- Drives one rotor of a toy quadcopter at a sixth of the motor's speed, and passes the rotor's lift to the body.
- Datum: top face of the bronze bush on which the gear rests, on the rotor axis.
- Pinion: nylon, 10 teeth, module 0.3, 20°, profile shift +0.35, centres 10.5, from z −0.5 to 3.5.
- Shaft: 1.96 steel with a 2.0 knurl from z 1.7 to 7.7.
- Steel washer above, 5 across with a 2.2 bore, underside z 9.8. From z 7.5 up the room is a well 5.6 across.
- 4.2 mN m at 6,500 rpm; 8.5 mN m for 0.3 s if the rotor is blocked; 0.4 N of lift.
- No lubrication after assembly. Number: 400,000 yearly.

Sixty teeth follow from the ratio. Their profile shift is −0.35, which cancels the pinion's and keeps the centres at 10.5 mm. I thin the teeth by 0.08 mm for backlash. Acetal runs dry on nylon with little wear, and it moulds teeth this small in one shot.

A blocked rotor puts 0.94 N on the teeth (8.5 mN m / 9 mm). Over a 2 mm face that is less than 10 MPa at the root, so strength is no issue and I can save weight. The web is 0.9 mm thick with five holes.

The hub is tall for two reasons. It grips the whole knurl, and its top at 9.8 mm meets the washer, so lift passes without a separate spacer. It is 3.6 mm across there, well inside the 5.6 mm well. The bore is 1.94 mm, a press fit, with a lead-in at the lower end.

The model, in CadQuery:

```python
"""Spur gear."""

import math
import cadquery as cq

DRAFT = 0.7  # degrees, on ribs and bosses
MODULE = 0.3
GEAR_TEETH = 60
TOOTH_SHIFT, BACKLASH = 0.35, 0.08
BUSH_L = 2
UPPER_BUSH_Z = 23.2
GEAR_Z, GEAR_WIDTH, GEAR_WEB, GEAR_RIM_R, GEAR_HUB_D, GEAR_BORE = UPPER_BUSH_Z + BUSH_L, 2, 0.9, 7.5, 3.6, 1.94
WASHER_Z = 35


def post(d, z0, z1):
    """A round boss or core pin, d across at z0, that widens by the draft toward z1."""
    wide = d + 2 * abs(z1 - z0) * math.tan(math.radians(DRAFT))
    low, high = (d, wide) if z0 < z1 else (wide, d)
    return cq.Solid.makeCone(low / 2, high / 2, abs(z1 - z0), cq.Vector(0, 0, min(z0, z1)))


def toothed(teeth, shift, thinner=0):
    """The outline of a 20 degree involute wheel, with a tooth on +x."""
    pressure = math.radians(20)
    pitch = MODULE * teeth / 2
    base, root, tip = pitch * math.cos(pressure), pitch - MODULE * (1.25 - shift), pitch + MODULE * (1 + shift)
    middle = (root + tip) / 2

    def involute(a):
        return math.tan(a) - a

    def half(r):
        thickness = MODULE * (math.pi / 2 + 2 * shift * math.tan(pressure)) - thinner
        return thickness / (2 * pitch) + involute(pressure) - involute(math.acos(base / r))

    def at(r, way, k):
        angle = 2 * math.pi * k / teeth + way * half(r)
        return r * math.cos(angle), r * math.sin(angle)

    outline = cq.Workplane("XY").moveTo(*at(root, -1, 0))
    for k in range(teeth):
        outline = (
            outline.threePointArc(at(middle, -1, k), at(tip, -1, k))
            .lineTo(*at(tip, 1, k))
            .threePointArc(at(middle, 1, k), at(root, 1, k))
        )
        if k < teeth - 1:
            outline = outline.lineTo(*at(root, -1, k + 1))
    return outline.close()


hub_top, bore = WASHER_Z - GEAR_Z, GEAR_BORE / 2

holes = cq.Workplane("XY").polarArray(4.8, 0, 360, 5).circle(1.9).extrude(GEAR_WIDTH)
bore_cut = (
    cq.Workplane("XZ")
    .polyline([(0, 0), (bore + 0.2, 0), (bore, 0.35), (bore, hub_top), (0, hub_top)])
    .close()
    .revolve(360, (0, 0, 0), (0, 1, 0))
)

result = (
    toothed(GEAR_TEETH, -TOOTH_SHIFT, BACKLASH)
    .extrude(GEAR_WIDTH)
    .cut(post(2 * GEAR_RIM_R, GEAR_WEB, GEAR_WIDTH))
    .union(post(GEAR_HUB_D, hub_top, GEAR_WEB))
    .cut(holes)
    .cut(bore_cut)
)
```
